- Drives a winch drum from a hand-cranked pinion; the pinion must turn 4.1 times for each turn of the drum.
- Pinion: 10 teeth, module 2.5, pressure angle 25 degrees, profile shift +0.25 module, tip diameter 30.8 mm, width 6.35 mm. Its axis is 63 mm from the drum's.
- The gear lies against the drum's flange, whose face is flat from 30 to 43 mm radius. The pinion's inner end is level with that face.
- Four 1/4 inch rivets at 38.5 mm radius hold it. A nut on the flange reaches out to 23 mm radius.
- A wall stands 9.3 mm from the flange's face.
- Peak torque 118 N m, reversing only when unloaded. Open to salt water and sand, greased.
- Quantity: 60,000 a year.

Ten pinion teeth and a ratio of 4.1 give 41 teeth. At module 2.5 the standard centres would be 63.75 mm. The pinion's shift adds 0.625 mm, so this gear takes −0.55 module to reach 63 mm. A backlash of 0.3 mm leaves room for plating and grit.

The ring is 6.35 mm thick, like the pinion, and stays 3 mm off the wall. The tooth force is 118 / 0.0507 = 2.3 kN. C45, quenched and tempered, resists wear better than mild plate.

The 58 mm bore clears the nut and saves mass. The 6.7 mm rivet holes keep 4.9 mm of metal to the tooth roots. The torque puts 118 / (4 × 0.0385) = 770 N on each rivet. The rivets alone also hold the ring against the pinion's push, 118 / 0.0464 = 2.5 kN along the line of action, which adds 640 N to each. Where the two line up, a rivet takes 1.4 kN, or 40 MPa in shear, which mild steel bears easily.

The ring is blanked, drilled in a jig and hobbed in stacks on its bore with a hob of stock module, then hardened and zinc plated.

The model, in CadQuery:

```python
"""Drum gear."""

import cadquery as cq
from math import acos, cos, degrees, pi, radians, sin, tan


def polar(radius, angle):
    return radius * cos(radians(angle)), radius * sin(radians(angle))


MODULE = 2.5
PRESSURE_ANGLE = 25
GEAR_T = 6.35
GEAR_TEETH, GEAR_TIP, GEAR_SHIFT, BACKLASH, GEAR_BORE = 41, 52.2, -0.55, 0.3, 58
GEAR_PHASE = 4.2
RIVETS = 4
RIVET_R = 38.5
RIVET_HOLE = 6.7
RIVET_PLACES = [polar(RIVET_R, 360 * k / RIVETS) for k in range(RIVETS)]


def spur(teeth, tip, shift, backlash=0):
    """Involute gear outline, with a tooth on +x."""
    base, root = MODULE * teeth / 2 * cos(radians(PRESSURE_ANGLE)), MODULE * (teeth / 2 + shift - 1.25)
    involute = lambda angle: tan(angle) - angle
    at_base = (pi / 2 + 2 * shift * tan(radians(PRESSURE_ANGLE)) - backlash / MODULE) / teeth + involute(radians(PRESSURE_ANGLE))
    half = lambda r: degrees(at_base - involute(acos(min(base / r, 1))))
    pitch, foot = 360 / teeth, root + 0.4 * MODULE
    flank = lambda side, turn: [polar(r, turn + side * half(r)) for r in (foot, (foot + tip) / 2, tip)]
    outline = cq.Workplane("XY").moveTo(*flank(-1, 0)[0])
    for k in range(teeth):
        rising, falling = flank(-1, k * pitch), flank(1, k * pitch)
        outline = (
            outline.threePointArc(rising[1], rising[2])
            .lineTo(*falling[2])
            .threePointArc(falling[1], falling[0])
            .threePointArc(polar(root, (k + 0.5) * pitch), flank(-1, (k + 1) * pitch)[0])
        )
    return outline.close()


gear = (
    spur(GEAR_TEETH, GEAR_TIP, GEAR_SHIFT, BACKLASH)
    .extrude(GEAR_T)
    .rotate((0, 0, 0), (0, 0, 1), GEAR_PHASE)
    .faces(">Z")
    .workplane(origin=(0, 0, 0))
    .hole(GEAR_BORE)
    .pushPoints(RIVET_PLACES)
    .hole(RIVET_HOLE)
)

result = gear
```
